A pool cleaner's nose rides on two rollers that must swing 15° when they lead and return straight when they follow, driven only by their own drag. The fork joins them to a 3 mm steel pin that turns in the hull; take that pin's axis at floor level as datum. With the fork straight, the rollers, 22 mm in diameter and 9 mm wide, share a 5 mm pin 11 mm up, and stand 12 mm ahead and 12.5 and 35.5 mm to the side. The hull's ceiling is 27.5 mm up. A fixed boss, 6.2 mm in diameter, comes down to 23.2 mm, at 24 mm from the datum and 100° from straight ahead toward the rollers; it may limit the swing, and carries an 11 mm washer. Above 20 mm there is room for 18 mm behind, 20 mm ahead, 47 mm to the rollers' side and 7.5 mm to the other. The worst load is 30 N, and 30,000 are made a year.

The rollers stand to one side of the pin, so the fork is a small cranked arm. I mould it in acetal, which is stiff when wet and slides on the boss.

A 3 mm plate lies from 23.7 to 26.7 mm up, leaving 0.8 mm to the ceiling. Beside the hub, 30 N bends it to about 615 N mm / 25 mm³ = 25 MPa, well under acetal's 60.

A curved slot 6.7 mm wide goes round the fixed boss. Its two ends are the stops of the 15° swing, and the washer below the slot keeps the fork from dropping out.

The hub holds the steel pin over 7.7 mm in a 2.98 mm hole, closed below by 2 mm. Two cheeks, 3 mm thick and joined by a web, come down between the rollers. Their 4.96 mm hole grips the rollers' pin, and each roller clears its cheek by 0.25 mm.

The model, in FreeCAD:

```python
"""Fork."""

from math import cos, degrees, radians, sin, tan

import FreeCAD as App
import Part
from FreeCAD import Vector

SIDES = (-1, 1)
THIN = 2
DRAFT, RIB_DRAFT = 1, 0.6
SWIVEL_SET = 15
TRAIL = 12
SWIVEL_OFFSET = 24
ROLLER_R = 11
ROLLER_W = 9
ROLLER_Y = 11.5
ROLLER_PIN_HOLE = 4.96
FORK_Z = (23.7, 26.7)
FORK_HUB = 7
KINGPIN_D = 3
KINGPIN_Z = 19
STOP_R, STOP_WAY, STOP_D = 24, 100, 6.2  # a boss in the fork's slot ends its swing, and a washer on it keeps the fork in


def lean(height, angle=DRAFT):
    return height * tan(radians(angle))


def pane(x, y, z, r=0, grow=0):
    """A level rectangle over the spans x and y, with corners of radius r, grown all round."""
    x0, x1 = x[0] - grow, x[1] + grow
    y0, y1 = y[0] - grow, y[1] + grow
    if not r:
        return Part.makePolygon([Vector(x0, y0, z), Vector(x1, y0, z), Vector(x1, y1, z), Vector(x0, y1, z), Vector(x0, y0, z)])
    r += grow
    corners = [(x1 - r, y0 + r, -90), (x1 - r, y1 - r, 0), (x0 + r, y1 - r, 90), (x0 + r, y0 + r, 180)]
    arcs = [[Vector(cx, cy, z) + polar(r, start + turn) for turn in (0, 45, 90)] for cx, cy, start in corners]
    edges = []
    for i, arc in enumerate(arcs):
        edges += [Part.LineSegment(arcs[i - 1][2], arc[0]).toShape(), Part.Arc(*arc).toShape()]
    return Part.Wire(edges)


def about(middle, size):
    return middle - size / 2, middle + size / 2


def block(x, y, z, r=0, draft=0, at=Vector()):
    """A block whose sizes hold at z[0]; it narrows toward z[1] by its draft."""
    first = pane(x, y, z[0], r)
    last = pane(x, y, z[1], r, -lean(abs(z[1] - z[0]), draft))
    return Part.makeLoft([first, last], True, True).translated(at)


def polar(r, angle):
    return Vector(r * cos(radians(angle)), r * sin(radians(angle)), 0)


FORK_CHEEK, FORK_CHEEK_T = ROLLER_Y - ROLLER_W / 2 - 0.25, 3


def make_fork():
    under, slot, middle = FORK_Z[0], STOP_D + 0.5, Vector(TRAIL, SWIVEL_OFFSET, 0)
    ends = STOP_WAY - SWIVEL_SET + degrees(0.2 / STOP_R), STOP_WAY - degrees(0.2 / STOP_R)
    start, end = ends
    thick = Vector(0, 0, FORK_Z[1] - under)

    # The plate: a rounded outline with the stop's slot through it
    centres = [Vector(), middle + Vector(1, -3.5, 0), middle + Vector(1, 3.5, 0), polar(STOP_R, end)]
    outline = Part.Face(Part.makePolygon(centres + centres[:1])).makeOffset2D(slot / 2 + 3)
    inner, outer, half = STOP_R - slot / 2, STOP_R + slot / 2, (start + end) / 2
    slot_wire = Part.Wire([
        Part.Arc(polar(outer, start), polar(outer, half), polar(outer, end)).toShape(),
        Part.Arc(polar(outer, end), polar(STOP_R, end) + polar(slot / 2, end + 90), polar(inner, end)).toShape(),
        Part.Arc(polar(inner, end), polar(inner, half), polar(inner, start)).toShape(),
        Part.Arc(polar(inner, start), polar(STOP_R, start) + polar(slot / 2, start - 90), polar(outer, start)).toShape(),
    ])
    plate = outline.extrude(thick).cut(Part.Face(slot_wire).extrude(thick))
    plate = plate.translated(Vector(0, 0, under))

    # The hub, the cheeks and the rib between them
    hub_h = under - (KINGPIN_Z - THIN)
    hub = Part.makeCone(FORK_HUB / 2 - lean(hub_h), FORK_HUB / 2, hub_h, Vector(0, 0, KINGPIN_Z - THIN))
    cheeks = [
        block(about(0, 10.5), about(0, FORK_CHEEK_T), (under, ROLLER_R - 5), 1, RIB_DRAFT,
              at=middle + Vector(0, s * (FORK_CHEEK - FORK_CHEEK_T / 2), 0))
        for s in SIDES
    ]
    rib = block(about(1, 2), about(0, 2 * FORK_CHEEK - FORK_CHEEK_T), (under, ROLLER_R + 4), draft=RIB_DRAFT, at=middle)
    fork = plate.multiFuse([hub, *cheeks, rib]).removeSplitter()

    # Holes for the kingpin and the roller's pin
    kingpin = Part.makeCylinder((KINGPIN_D - 0.02) / 2, FORK_Z[1] - KINGPIN_Z, Vector(0, 0, KINGPIN_Z))
    pin_l = 2 * FORK_CHEEK + 2
    pin = Part.makeCylinder(ROLLER_PIN_HOLE / 2, pin_l, middle + Vector(0, -pin_l / 2, ROLLER_R), Vector(0, 1, 0))
    return fork.cut(kingpin).cut(pin).removeSplitter()


result = make_fork()
Part.show(result)
```
